Inside each of our skateboard wheels sits a rigid core that holds two 608 bearings (22 mm outside, 7 mm wide). Take the wheel's middle plane as datum: the bearings' inner faces stand 5 mm either side of it, and must be located there both ways. A spacer 11.5 mm across passes between them.

A soft polyurethane tread, 70 mm across, gets cast round the core and must never spin or peel off. The bearings go in with a press and have to stay tight at 40 °C in damp weather. Off a kerb the wheel takes 2 kN. 800 a year, and light, please.

Glass-filled nylon (PA6-GF30) is light and stiff, and can be moulded at this number. Moulding alone won't hold a press fit, so the seats are bored afterwards.

They are 21.9 mm, 0.1 mm tight on the bearing. Nylon grows when warm and damp, and I estimate that half of that grip remains at 40 °C. Between the seats the bore stays near 20 mm, which leaves a shoulder 10 mm long to locate both bearings. A 0.5 mm chamfer leads them in.

The hub is 24 mm long, flush with the bearings, with a wall of about 2.1 mm round them. A flange in the middle, 47 mm across and 2.5 mm thick, has eight 4 mm holes for the polyurethane to flow through and lock. The hub tapers by 1 degree from the middle to both ends, so that it leaves the mould.

The model, in FreeCAD:

```python
"""Wheel core."""

import math

import FreeCAD as App
import Part
from FreeCAD import Vector

CORE_D, CORE_BORE, CORE_DRAFT, CORE_R = 26.5, 20, 1, 0.8
CORE_SEAT, CORE_LEAD = 21.9, 0.5  # press seats for 608 bearings, which still grip when the nylon is warm and damp, with a lead-in
CORE_FLANGE_D, CORE_FLANGE_T, LOCK_D, LOCK_CIRCLE, LOCKS = 47, 2.5, 4, 37, 8  # the tread locks through these holes
SPACER_L = 10
BEARING_W = 7
CORE_L = SPACER_L + 2 * BEARING_W


def core_moulding():
    draft = math.tan(math.radians(CORE_DRAFT))
    flange = Part.makeCylinder(CORE_FLANGE_D / 2, CORE_FLANGE_T, Vector(0, 0, -CORE_FLANGE_T / 2))
    bottom = Vector(0, 0, -CORE_L / 2)
    locks = []
    for i in range(LOCKS):
        angle = math.radians((180 + 360 * i) / LOCKS)
        centre = Vector(math.cos(angle), math.sin(angle), 0) * (LOCK_CIRCLE / 2)
        locks.append(Part.makeCylinder(LOCK_D / 2, CORE_L, bottom + centre))
    bore = Part.makeCone(CORE_BORE / 2, CORE_BORE / 2 - CORE_L * draft, CORE_L, bottom)

    half = Part.makeCone(CORE_D / 2, CORE_D / 2 - CORE_L / 2 * draft, CORE_L / 2)
    hub = half.multiFuse([half.mirror(Vector(0, 0, 0), Vector(0, 0, 1)), flange]).removeSplitter()

    # the corners where the drafted hub meets the flange
    corners = [
        e
        for e in hub.Edges
        if e.BoundBox.XMax < CORE_D / 2 + 1 and abs(e.CenterOfMass.z) < CORE_FLANGE_T
    ]
    return hub.makeFillet(CORE_R, corners).cut(locks).cut(bore)


seat = Part.makeCylinder(CORE_SEAT / 2, CORE_L, Vector(0, 0, SPACER_L / 2))

core = core_moulding().cut(seat).cut(seat.mirror(Vector(0, 0, 0), Vector(0, 0, 1)))
mouths = [
    e
    for e in core.Edges
    if isinstance(e.Curve, Part.Circle)
    and abs(e.Curve.Radius - CORE_SEAT / 2) < 1e-4
    and abs(abs(e.Curve.Center.z) - CORE_L / 2) < 1e-4
]
core = core.makeChamfer(CORE_LEAD, mouths)

result = core
Part.show(result)
```
